- A washbasin's frame ends short of the basin's right apron. This part shuts the gap from below, so that no cord or finger gets in.
- Datum: x from the side wall, y out from the back wall, z above the floor, in mm.
- Frame's right panel: flat outer face at x 731.5.
- Apron's inner face: x 750, but hollowed to x 756 within 15 of the back wall. Caulk about 3 wide, and up to 9 in that hollow, joins it to this part, between z 753 and 762.
- Front plate: its top face is level at z 722 from y 283 to 321, then rises outward at 30° to z 762. Its right edge is at x 747.
- Plumbing cover: its end panel reaches up to z 721.5 between the back wall and y 282, with its outer face at x 733. It comes off downward.
- No gap over 2 mm may stay open.
- Load: pushing and prying by hand only; the basin does not rest here.
- Splashed and disinfected daily. Quantity: 1,000 a year.

The gap is 18.5 mm wide and about 40 mm high, and it needs a face for the caulk and something to weld to the panel. A channel gives both: a web at x 744 to 747, 3 mm from the apron, and two flanges that reach back to the panel at x 731.5.

The lower flange has its underside at z 722, so the cover's end panel passes below it with 0.5 mm to spare. It stops at y 283, where the front plate begins. From there the web and the upper flange run on, the web 0.5 mm above the front plate's level strip and then cut to its slope. A relief where the lower flange ends lets the web run down past the bend line.

It is stainless 304, 3 mm thick, laser cut with two bends, welded to the frame, polished on its edges and passivated. The weld runs along the top of the upper flange only. The lower flange just butts against the panel: a bead beneath it would fill the 0.5 mm above the cover, and the closed channel can't be reached from inside. Prying with 300 N at the foot, 40 mm below the weld, bends 200 mm of a 2 mm throat to 90 MPa; 304 yields at about 205 MPa.

CAD program (FreeCAD, mm):

```python
"""Side rail. A channel that closes the gap between the right panel and the apron.
x runs from the side wall and z from the floor; y is negative out from the back wall."""

from math import copysign, radians, sqrt, tan
import FreeCAD as App
import Part
from FreeCAD import Vector

WIDTH = 762
APRON_WALL = 12
SEAM = 3
PLATE_T, SKIN_T = 3, 1.5
RAIL_Z = 719
LIP_Z = 762
SHROUD_X = 733
FRAME_X, SIDE_RAIL_X = SHROUD_X - SKIN_T, WIDTH - APRON_WALL - SEAM
RAIL_BACK_Y, RAIL_FRONT_Y, KNEE_SLOPE = -283, -322, 30


def strip(t, z, rise):
    """The section of a bent sheet, with its flange centred on z and its leg ending at z + rise."""
    u = copysign(t, rise)
    bend_x, bend_z = SIDE_RAIL_X - 2 * t, z + 1.5 * u
    c = sqrt(0.5)
    outer = Part.Arc(
        Vector(bend_x, 0, z - u / 2),
        Vector(bend_x + 2 * t * c, 0, bend_z - 2 * u * c),
        Vector(SIDE_RAIL_X, 0, bend_z),
    )
    leg = Part.makePolygon([
        Vector(SIDE_RAIL_X, 0, bend_z),
        Vector(SIDE_RAIL_X, 0, z + rise),
        Vector(SIDE_RAIL_X - t, 0, z + rise),
        Vector(SIDE_RAIL_X - t, 0, bend_z),
    ])
    inner = Part.Arc(
        Vector(SIDE_RAIL_X - t, 0, bend_z),
        Vector(bend_x + t * c, 0, bend_z - u * c),
        Vector(bend_x, 0, z + u / 2),
    )
    flange = Part.makePolygon([
        Vector(bend_x, 0, z + u / 2),
        Vector(FRAME_X, 0, z + u / 2),
        Vector(FRAME_X, 0, z - u / 2),
        Vector(bend_x, 0, z - u / 2),
    ])
    return Part.Face(Part.Wire([outer.toShape()] + leg.Edges + [inner.toShape()] + flange.Edges))


def knee(z):
    """The y of the front plate's sloping top face at height z."""
    return RAIL_FRONT_Y + PLATE_T * tan(radians(KNEE_SLOPE / 2)) - (z - RAIL_Z - PLATE_T) / tan(radians(KNEE_SLOPE))


t, low = PLATE_T, RAIL_Z + PLATE_T
high, relief = LIP_Z - 2 * t, low + 2.5 * t
outline = [(0, relief), (0, high), (knee(high - 2), high), (knee(high - 2), high - 2), (knee(low + 0.5), low + 0.5),
           (RAIL_BACK_Y - 1.5, low + 0.5), (RAIL_BACK_Y - 1.5, relief)]  # bend relief
points = [Vector(SIDE_RAIL_X - t, y, z) for y, z in outline]
rail = Part.Face(Part.makePolygon(points + points[:1])).extrude(Vector(t, 0, 0))
for z, rise, end in ((LIP_Z - t / 2, -2 * t, knee(high - 2)), (low + t / 2, 2.5 * t, RAIL_BACK_Y)):
    rail = rail.fuse(strip(t, z, rise).extrude(Vector(0, end, 0)))

result = rail.removeSplitter()
Part.show(result)
```
